- Sets the filament current of a radio; turned by fingertips through 265 degrees.
- Datum: panel face, shaft axis. The knob's underside is 3.5 mm up.
- Brass bush, 12 mm across and 9 mm long, flush with the underside, on a 6 mm shaft. Its M3 set screw enters radially at mid-length and must be reachable.
- A pointer, 6 mm wide and 1.5 mm thick, lies against the underside and must turn with the knob. Round the shaft it widens to 12 mm.
- Full setting: the knob itself must stop against a fixed round head, 5.5 mm across and 2 mm high, 14 mm from the axis and 45 degrees ahead of the pointer. At the off end, where the pointer stops on a pin, this head is 50 degrees behind the pointer and must not touch.
- Room: 25 mm radius.
- Load: 1 N m at either stop.
- 400 a year.

The grip, the pointer's seat and one end stop all fit in a single bakelite moulding, transfer moulded over the brass bush.

It is 41 mm across and 14 mm high, with a slightly domed top. The rim tapers 2 degrees and carries 80 fine flutes that follow the taper, so the piece draws straight out of the mould. A side core leaves the 3.2 mm way to the set screw.

Underneath, two lugs stand 6.4 mm apart and hold the pointer, which is cemented between them. They reach from 8 to 16 mm out and spread 34 degrees to each side. The leading one meets the fixed head at the full setting; at the off end the other stays about 4 degrees short of it. The lugs are 2.8 mm high: they pass 0.7 mm above the panel and overlap the head by 1.3 mm.

One newton metre puts about 70 N on a lug. Over its root of 39 mm² that is 1.8 MPa in shear. The head bears about 2.15 mm below the root, and these 150 N mm bend the lug with about 7 MPa at its worst corner. Bakelite takes about 50 MPa.

The model, in FreeCAD:

```python
"""Rheostat knob. z = 0 is its underside, 3.5 mm above the panel face; the pointer lies toward -x."""

from math import asin, cos, radians, sin, tan
import FreeCAD as App
import Part
from FreeCAD import Vector

CLEAR = {3: 3.2, 4: 4.2}
DRAFT = 1
BUSH_D = 12
BUSH_L = 9
KNOB_D = 41
KNOB_H = 14
KNOB_RIM = 11.5
KNOB_FLUTES = 80
POINTER_W = 6
LUG_FROM, LUG_TO, LUG_H, LUG_ANGLE = 8, 16, 2.8, 34  # under the knob

O = Vector(0, 0, 0)
X = Vector(1, 0, 0)
Y = Vector(0, 1, 0)
Z = Vector(0, 0, 1)


def knurl(d, z0, z1, teeth, depth=0.25, lean=0):
    side, height = depth * 1.41, z1 - z0
    tooth = (
        Part.makeBox(side, side, height, Vector(-side / 2, -side / 2, -height / 2))
        .rotated(O, Z, 45)
        .rotated(O, Y, -lean)
        .translated(Vector(d / 2, 0, (z0 + z1) / 2))
    )
    return Part.makeCompound([tooth.rotated(O, Z, i * 360 / teeth) for i in range(teeth)])


top = KNOB_D / 2 - KNOB_RIM * tan(radians(2 * DRAFT))

# the domed top is level at the axis
dome_x, dome_z = top - 1.5, KNOB_RIM + 1.2
dome_r = (dome_x**2 + (KNOB_H - dome_z) ** 2) / (2 * (KNOB_H - dome_z))
half = asin(dome_x / dome_r) / 2
dome_mid = Vector(dome_r * sin(half), 0, KNOB_H - dome_r * (1 - cos(half)))

apex = Vector(0, 0, KNOB_H)
dome_edge = Vector(dome_x, 0, dome_z)
outline = Part.makePolygon([
    apex,
    O,
    Vector(KNOB_D / 2, 0, 0),
    Vector(top, 0, KNOB_RIM),
    dome_edge,
])
dome = Part.Arc(dome_edge, dome_mid, apex).toShape()
body = Part.Face(Part.Wire(outline.Edges + [dome])).revolve(O, Z, 360)
body = body.cut(knurl(KNOB_D / 2 + top, -1, KNOB_RIM + 1, KNOB_FLUTES, 0.5, 2 * DRAFT))
body = body.cut(Part.makeCylinder(BUSH_D / 2, BUSH_L))

slot = (POINTER_W + 0.4) / 2
slope = tan(radians(LUG_ANGLE))
lug = Part.Face(Part.makePolygon([
    Vector(-LUG_FROM, slot, 0),
    Vector(-LUG_FROM, LUG_FROM * slope, 0),
    Vector(-LUG_TO, LUG_TO * slope, 0),
    Vector(-LUG_TO, slot, 0),
    Vector(-LUG_FROM, slot, 0),
])).extrude(Vector(0, 0, -LUG_H))
body = body.fuse(lug).fuse(lug.mirror(O, Y))

# way to the set screw
result = body.cut(Part.makeCylinder(CLEAR[3] / 2, KNOB_D, Vector(0, 0, BUSH_L / 2), X))
Part.show(result)
```
